A fixed steel tube carries cables through the hollow reducer between a robot's elbow and forearm. This part sits in the forearm and steadies the tube's front end.

- Seat: a bore in the forearm, 118 mm across and 7.5 mm deep. The reducer's flange closes it from behind. Datum: that flange's front face.
- Tube: 34 mm outside, 31 mm inside. It ends 4 mm ahead of the datum.
- Just behind, the reducer's shaft turns around the tube at 1,850 rpm with a 36 mm bore. The two must not touch.
- The forearm, and this part with it, turns ±150° about the tube at up to 222°/s.
- A 16 mm cable and four 5 mm leads pass through, within a 29.4 mm circle. They must not rub on the tube's edge.
- No lubrication. 400 a year.

This part rubs on a steel tube without grease, but slowly: π × 34 × 222 / 360 = 66 mm/s. Acetal runs dry at that speed and doesn't score the tube. It is turned from bar, since 400 a year doesn't justify a mould.

The guiding bore is 34.3 mm. The tube can move 0.15 mm sideways in it, and the disc 0.05 mm in its seat. That makes 0.2 mm, against the 1 mm between the tube and the fast shaft, so they stay apart.

The front 3 mm narrows to a 30 mm bore. This lip stands 0.5 mm inside the tube's own bore and covers its edge, and a 2 mm chamfer eases the cables round it. The tube ends 0.5 mm short of the lip, so it doesn't press on it.

Outside, the disc is 117.9 mm across. The reducer's flange shuts it in, so it needs no screws or glue. It is 7.3 ± 0.1 mm thick, in a seat 7.5 mm deep. If it filled the whole depth, a disc only 0.1 mm too thick would keep the flange off its metal face, and the acetal would creep and slacken the flange's screws. With this play the disc can slide back by up to 0.3 mm, which still leaves 0.2 mm of the 0.5 mm between its lip and the tube's end.

CAD program (CadQuery, mm):

```python
"""J4 front bush. Its front face lies on z = 0 and z runs backward, so the datum, the flange's front face, is at z = 7.5."""

import cadquery as cq

FRONT_BUSH_D, FRONT_BUSH_T = 118, 7.5  # of its seat
FRONT_BUSH_PLAY = 0.2  # between the rear face and the flange; the disc is 7.3 ± 0.1 thick
J4_TUBE_D = 34

result = (
    cq.Workplane("XY")
    .circle(FRONT_BUSH_D / 2 - 0.05)
    .extrude(FRONT_BUSH_T - FRONT_BUSH_PLAY)
    .faces(">Z")
    .workplane()
    .cboreHole(2 * 15, J4_TUBE_D + 0.3, FRONT_BUSH_T - FRONT_BUSH_PLAY - 3)
    .faces("<Z")
    .edges(cq.selectors.RadiusNthSelector(0))
    .chamfer(2)
    .faces("<Z")
    .edges(cq.selectors.RadiusNthSelector(-1))
    .chamfer(0.5)
    .faces(">Z")
    .edges(cq.selectors.RadiusNthSelector(0))
    .chamfer(0.7)
)
```
